Each digit of a hand exoskeleton gets its closing line through a 1 mm tube. This block ends the tube and closes the rear of a frame: two plates, 1.5 mm thick and 5 mm apart. Datum: the plates' lower rear corner; mm forward, up.

- The plates' rear edge runs (0, 0), (0, 8.5), (7.9, 19.5), (7.9, 23.5). Screws of 2 mm cross at (2.5, 2.9) and (12.7, 2.4); the plates have two more holes, at (6.9, 2.9) and (17.1, 2.2).
- The tube arrives at (−1.3, 15) with a ferrule 2.2 mm across and 2 long. On three digits it comes from the left instead, through the lower of the two ways below, and bends forward at 5 mm radius. The line goes on to the top of a pulley, at (45.7, 21).
- A 7.2 mm pulley travels between the plates from (5.7, 10), falling 7.5° forward.
- Other digits' tubes cross the frame in two ways, −0.3 to 5.4 forward, 13.8–17.3 and 18.1–21.3 up. The plates are notched for the lower way, and end ahead of the upper.
- On one digit a 4.1 mm nose seats round the tube's entry, and all five digits' tubes leave it, on a 2.4 mm circle.
- The tube pushes forward with 41 N; 150 a year.

The block has a sloping channel, cross windows and a hollow for a moving pulley. In PA12 these print in one piece, and the channels run right through, so powder can be blown out.

The body is 8 mm wide, as wide as the frame, and follows the plates' rear edge with 0.1 mm of play, so the tube's push seats it on them. A 5 mm tongue goes on between the plates, with the same four holes, and takes the two screws. Its top is hollowed 3.9 mm round the pulley's path, 0.3 mm clear of the pulley. The body's slope is closer: 0.24 mm, and 0.15 once the push has seated it.

The line has to rise 6 mm over 47, so the ferrule's channel slopes up at 7°. It is 2.4 mm wide, opened to 3.6 over the rear 5.2 mm for the nose's five tubes, and narrows to 1.2 at a shoulder. There 41 N on 2.7 mm² gives 15 MPa, which PA12 bears. A shallow 4.2 mm socket at the rear takes the nose. Two windows let the other tubes pass; the lower one meets the plates' notch.

The wall behind the lower window is 2 mm thick, which puts the rear face and its socket at −2.3. Only this wall ties the ferrule's seat to the screwed part there, and the plates touch the seat above the line of push, so they can't relieve it. 41 N, 2.3 mm below the window's top, bends the wall's 8 × 2 mm section to 18 MPa. A wall of 1 mm would bear 71, and PA12 breaks at about 48. The nose sits 1 mm farther back than with the thinner wall, so the designer of its five tubes is asked to make them 1 mm longer.

The part in build123d (millimetres):

```python
"""Flexor block, for the closing line. X forward, Y up, Z to the right from midway between the plates; the brief's datum lies at X 56.3, Y 2.5."""

from build123d import *

PLAY, PRINT_PLAY = 0.1, 0.2  # behind the plates' edge and round the nose's tubes, a side; on the ferrule's diameter
FOOT_T = 2.5
CAM_PLATE_T = 1.5
FRAME_GAP = 5
FRAME_W = FRAME_GAP + 2 * CAM_PLATE_T
FRAME_TOP = 26
FRAME_REAR = [(56.3, FOOT_T), (56.3, 11), (64.2, 22), (64.2, FRAME_TOP)]  # where plates and blocks meet
FRAME_SCREWS = {-1: [(58.8, 5.4), (69, 4.9)], 1: [(63.2, 5.4), (73.4, 4.7)]}  # from the left and from the right
SLOT_START = Vector(62, 12.5)
SLOT_ANGLE = -7.5
SLOT_L = 36.6
SLOT_FLOOR = 3.9  # radius of the hollow round the moving pulley's path
BLOCK_REAR, BLOCK_TONGUE = 54, 76  # the rear leaves a wall of 2 mm behind the windows, which carries the ferrule's push
ENTRY_X = 55  # where the ferrules' axes start
FLEXOR_Y = 17.5
FLEXOR_TOP = 25
EXTENSOR_Y = 21.5
SLIT_X, SLIT = 58, (0.8, 0.4, 4.5)  # across the flexor block's top: length, depth, width
WINDOW_X, WINDOW_Y, WINDOW_R, WINDOW_SILL = (56, 61.7), ((16.3, 19.8), (20.6, 23.8)), 0.6, 59.2  # across each block, for the flexors' and the extensors' branch tubes: from, to
FLEXOR_RISE = 7
SIDE_HOLE, SIDE_HOLE_D, SIDE_HOLE_DEPTH = Vector(56.6, 14.4), 1.6, 1.5  # in a block's inner side
FERRULE_D, FERRULE_L, FERRULE_AT, FERRULE_EXIT = 2.2, 2, 6.3, 1.2  # a branch tube's end, from the start of its axis
SOCKET_D, SOCKET_DEPTH = 4.2, 1  # takes the nose
BRANCH_PCD = 2.4
BRANCH = 1


def polar(length, angle):
    return Vector(length, 0).rotate(Axis.Z, angle)


def outline(*points, mode=Mode.ADD):
    """A polygon in the sketch that is being drawn, whichever way round its corners are given."""
    points = [(p.X, p.Y) for p in map(Vector, points)]
    area = sum(a[0] * b[1] - a[1] * b[0] for a, b in zip(points, points[1:] + points[:1]))
    Polygon(*(points if area > 0 else points[::-1]), align=None, mode=mode)


def bore(start, way, d, depth, mode=Mode.SUBTRACT):
    """A round hole (or boss) from a point, in the part that is being built."""
    with Locations(Plane(origin=start, z_dir=way)):
        Cylinder(d / 2, depth, align=(Align.CENTER, Align.CENTER, Align.MIN), mode=mode)


X = Vector(1, 0, 0)
Z = Vector(0, 0, 1)
ALL_FRAME_SCREWS = FRAME_SCREWS[-1] + FRAME_SCREWS[1]
SLOT_END = SLOT_START + polar(SLOT_L, SLOT_ANGLE)


def windows():
    """Cuts the ways of the branch tubes, in the sketch that is being drawn."""
    for low, high in WINDOW_Y:
        with Locations((WINDOW_X[0], low)):
            RectangleRounded(WINDOW_X[1] - WINDOW_X[0], high - low, WINDOW_R, align=Align.MIN, mode=Mode.SUBTRACT)


BLOCK_AXES = {-1: (Vector(ENTRY_X, FLEXOR_Y), polar(1, FLEXOR_RISE)), 1: (Vector(ENTRY_X, EXTENSOR_Y), X)}  # of each block's ferrule: from, way


def cable_block(side, top, bevel):
    """Closes a frame at the rear. Its own branch tube comes in from behind or from the left, and pushes it against the plates; the others pass across."""
    edge = [(x - PLAY, y) for x, y in FRAME_REAR[:3]]
    entry, way = BLOCK_AXES[side]
    socket_at = Vector(BLOCK_REAR, entry.Y)
    with BuildPart() as block:
        with BuildSketch():
            outline((BLOCK_REAR, FOOT_T), *edge, (edge[2][0], top), (BLOCK_REAR + bevel, top), (BLOCK_REAR, top - bevel))
            windows()
        extrude(amount=FRAME_W / 2, both=True)
        with BuildSketch():  # tongue between the plates, round the moving pulley
            outline((BLOCK_REAR, FOOT_T), (BLOCK_TONGUE, FOOT_T), (BLOCK_TONGUE, SLOT_START.Y), (edge[2][0], SLOT_START.Y), edge[2], (BLOCK_REAR, edge[2][1]))
            with Locations((SLOT_START + SLOT_END) / 2):
                SlotCenterToCenter(SLOT_L, 2 * SLOT_FLOOR, rotation=SLOT_ANGLE, mode=Mode.SUBTRACT)
            with Locations(*ALL_FRAME_SCREWS):
                Circle(1.1, mode=Mode.SUBTRACT)
            windows()
            with Locations((WINDOW_SILL, SLOT_START.Y)):
                Rectangle(WINDOW_X[1] - WINDOW_SILL, FLEXOR_Y - SLOT_START.Y, align=Align.MIN, mode=Mode.SUBTRACT)
        extrude(amount=FRAME_GAP / 2, both=True)
        bore(socket_at, X, SOCKET_D, SOCKET_DEPTH)
        bore(socket_at, X, BRANCH_PCD + BRANCH + 2 * PLAY, WINDOW_SILL - BLOCK_REAR)
        bore(SIDE_HOLE - Z * side * FRAME_W / 2, Z * side, SIDE_HOLE_D, SIDE_HOLE_DEPTH)
        bore(entry, way, FERRULE_D + PRINT_PLAY, FERRULE_AT + FERRULE_L)
        bore(entry, way, FERRULE_EXIT, FRAME_TOP)
    return block.part


with BuildPart() as block:
    add(cable_block(-1, FLEXOR_TOP, 1.2))
    with Locations((SLIT_X, FLEXOR_TOP, 0)):
        Box(*SLIT, align=(Align.CENTER, Align.MAX, Align.CENTER), mode=Mode.SUBTRACT)

result = block.part
```
